Grippers are bolted to this rotating disc at the end of a small robot's wrist. Measure z from the tool face, positive toward the tool, and angles from the tool's dowel; mm.

- Reducer output face at z = −8: 48 across, pilot bore 16, eight M3 on a 42 circle, the first at 22.5°.
- The fixed housing round it, 61 across, ends at z = −6.5 and must not be touched.
- Tool: four M5 on a 31.5 circle from 45°, dowel 5 on the same circle at 0°, centring spigot 12 × 3. Nothing may stand above the tool face.
- A 2 mm setting key enters the rim at 90°.
- Load: 7 kg; torque 23 N m peak; tilting moment up to 50 N m.
- Tools are changed often; coolant spray.
- Quantity: 3,000 a year.

Repeated tool changes wear threads, so the flange is C45 steel and its M5 threads run through the full 8 mm. It is a round part with concentric fits, which suits turning. The recess and holes follow in one set-up, and yellow zinc protects it from coolant.

A 16 mm spigot, 2 mm long, centres it on the reducer. The first 2.5 mm is 48 mm across, like the output, and passes inside the housing. The rim then widens to 60 mm at z = −5.5, which leaves 1 mm to the housing's end.

The M3 heads sit in 3.5 mm counterbores, 0.5 mm below the tool face, with 4.5 mm of steel under them. Friction needs 23 / (8 × 0.021 × 0.15) = 0.9 kN a screw, which is light for M3. Turning their pattern by 22.5° leaves 3.3 mm between each counterbore and the nearest tool thread or dowel hole.

The part in CadQuery (millimetres):

```python
"""Tool flange."""

import cadquery as cq

FLANGE_X = 80
LEAD_IN = 0.5
SLIP = 0.03
ZERO_W, ZERO_DEPTH = 2, 2  # a slot or hole on each side of a joint's seam; a key that enters both sets its zero
CLEAR = {3: 3.4, 4: 4.5, 5: 5.5, 6: 6.6, 8: 9, 10: 12}
T_UNIT = dict(out_d=48, face=72, out_pcd=42, pilot=16)  # the reducer behind this flange; lengths from the wrist centre, 80 behind the tool face
FLANGE_D, FLANGE_RIM, FLANGE_RECESS = 60, 5.5, 12
TOOL_PCD, TOOL_PIN = 31.5, 5  # the hole pattern of ISO 9409-1-31.5-4-M5

FLANGE_T = FLANGE_X - T_UNIT["face"]
PILOT_R = (T_UNIT["pilot"] - SLIP) / 2
FLANGE_PROFILE = [
    (0, -FLANGE_T - 2),
    (PILOT_R - LEAD_IN, -FLANGE_T - 2),
    (PILOT_R, -FLANGE_T - 2 + LEAD_IN),
    (PILOT_R, -FLANGE_T),
    (T_UNIT["out_d"] / 2, -FLANGE_T),
    (T_UNIT["out_d"] / 2, -FLANGE_RIM),
    (FLANGE_D / 2, -FLANGE_RIM),
    (FLANGE_D / 2, -LEAD_IN),
    (FLANGE_D / 2 - LEAD_IN, 0),
    (FLANGE_RECESS / 2 + LEAD_IN, 0),
    (FLANGE_RECESS / 2, -LEAD_IN),
    (FLANGE_RECESS / 2, -5),
    (0, -5),
]

part = cq.Workplane("XZ").polyline(FLANGE_PROFILE).close().revolve(360, (0, 0), (0, 1))

# flange screws, tool screws and tool dowel
part = (
    part.copyWorkplane(cq.Workplane("XY"))
    .polarArray(T_UNIT["out_pcd"] / 2, 22.5, 360, 8)
    .cboreHole(CLEAR[3], 6, 3.5)
    .copyWorkplane(cq.Workplane("XY"))
    .polarArray(TOOL_PCD / 2, 45, 360, 4)
    .hole(5)
    .copyWorkplane(cq.Workplane("XY"))
    .pushPoints([(TOOL_PCD / 2, 0)])
    .hole(TOOL_PIN)
)

# zero slot in the rim
SLOT_R = FLANGE_D / 2 + 0.5
SLOT_IN, SLOT_OUT = SLOT_R - ZERO_DEPTH, SLOT_R + ZERO_W + ZERO_W / 2
SLOT_DEPTH = FLANGE_RIM + 0.3
slot = (
    cq.Workplane("XY", origin=(0, 0, -SLOT_DEPTH))
    .center(0, (SLOT_IN + SLOT_OUT) / 2)
    .slot2D(SLOT_OUT - SLOT_IN, ZERO_W, 90)
    .extrude(SLOT_DEPTH + 1)
)

result = part.cut(slot)
```
